A back-carried machine of up to 9 kg, with a 3 kg load, rests partly on a waist belt. We need the padding between that belt and the wearer's lower back and hips.

- The belt is 50 mm wide. Its inner face runs straight for 110 mm across the back, then turns forward through 90 degrees on each side at a radius of 109 mm.
- Two screws hold the belt to the frame, 40 mm either side of the centre and at mid-height. Each has a washer of 20 × 1.5 mm, with a 9.5 mm head standing 2.75 mm above it. The wearer must not feel them.
- The padding is glued to the belt and worn over clothing for two hours at a time, with sweat.
- Quantity: one a year.

Closed-cell foam doesn't soak up sweat, can be cut with a knife and takes a set when bent hot, so a single pad needs only a simple form.

The pad is 100 mm wide, twice the belt, to spread the load beyond the webbing's edges. It follows the belt across the back and round both hips, and runs 10 mm past each bend. Curving it hot to the belt's 109 mm radius means that the glue doesn't have to hold it bent.

The screws settle the thickness. Washer and head stand 1.5 + 2.75 = 4.25 mm proud of the belt. In 8 mm foam they lie 3.75 mm below the surface. Each sits in a 22 mm hole, which clears the washer by 1 mm all round. The four outer corners are rounded to 9 mm so that they don't dig in or peel.

CAD program (build123d, mm):

```python
"""Kidney pad."""

from math import cos, dist, radians, sin
from build123d import *

WEB_T = 2
PAD_T = 8
KIDNEY_PAD_W = 100
PAD_CORNER = 9
PAD_HOLE = 22
BELT_SCREW_Y = 40
BELT_BACK = 55
BELT_R = 110
Z = Vector(0, 0, 1)
ON_BASE = (Align.CENTER, Align.CENTER, Align.MIN)


def polar(r, angle):
    return r * cos(radians(angle)), r * sin(radians(angle))


def aim(at, z_dir, x_dir=None):
    """A place whose Z points along z_dir."""
    return Plane(origin=at, z_dir=z_dir, x_dir=x_dir).location


def boss(starts, along, d, length, mode=Mode.ADD):
    with Locations(*[aim(at, along) for at in starts]):
        Cylinder(d / 2, length, align=ON_BASE, mode=mode)


def drill(mouths, along, d, depth):
    boss(mouths, along, d, depth, Mode.SUBTRACT)


def walk(run, thick):
    """Point and heading of a strip's centre line at its start and after each straight and bend."""
    at, heading = Vector(0, thick / 2), 0
    stations = [(at, heading)]
    for leg in run:
        if isinstance(leg, tuple):
            angle, radius = leg
            at, heading = at + Vector(polar(2 * radius * sin(radians(abs(angle) / 2)), heading + angle / 2)), heading + angle
        else:
            at = at + Vector(polar(leg, heading))
        stations.append((at, heading))
    return stations


def strip(run, width, thick, both_ways=False):
    """A bent strip that starts along +X on z = 0; positive bends turn toward +Z."""
    stations = walk(run, thick)
    with BuildSketch(Plane.XZ) as section:
        with BuildLine():
            edges = [[at + Vector(polar(side * thick / 2, heading + 90)) for at, heading in stations] for side in (-1, 1)]
            for edge in edges:
                for leg, a, b, (_, heading) in zip(run, edge, edge[1:], stations):
                    TangentArc(a, b, tangent=polar(1, heading)) if isinstance(leg, tuple) else Line(a, b)
            for end in (0, -1):
                Line(edges[0][end], edges[1][end])
        make_face()
        if both_ways:
            mirror(about=Plane.YZ)
    extrude(section.sketch, width / 2, both=True)


def corners(part, ends):
    """The short edges at a strip's ends."""
    return [e for e in part.edges().filter_by(GeomType.LINE) if abs(e.center().Y) > 1 and any(dist((e.center().X, e.center().Z), end) < 0.01 for end in ends)]


KIDNEY_RUN = [BELT_BACK, (90, BELT_R - (WEB_T + PAD_T) / 2), 10]

end = walk(KIDNEY_RUN, PAD_T)[-1][0]
with BuildPart() as p:
    strip(KIDNEY_RUN, KIDNEY_PAD_W, PAD_T, both_ways=True)
    fillet(corners(p, [(s * end.X, end.Y) for s in (-1, 1)]), PAD_CORNER)
    drill([(s * BELT_SCREW_Y, 0, 0) for s in (-1, 1)], Z, PAD_HOLE, PAD_T)

result = p.part
```
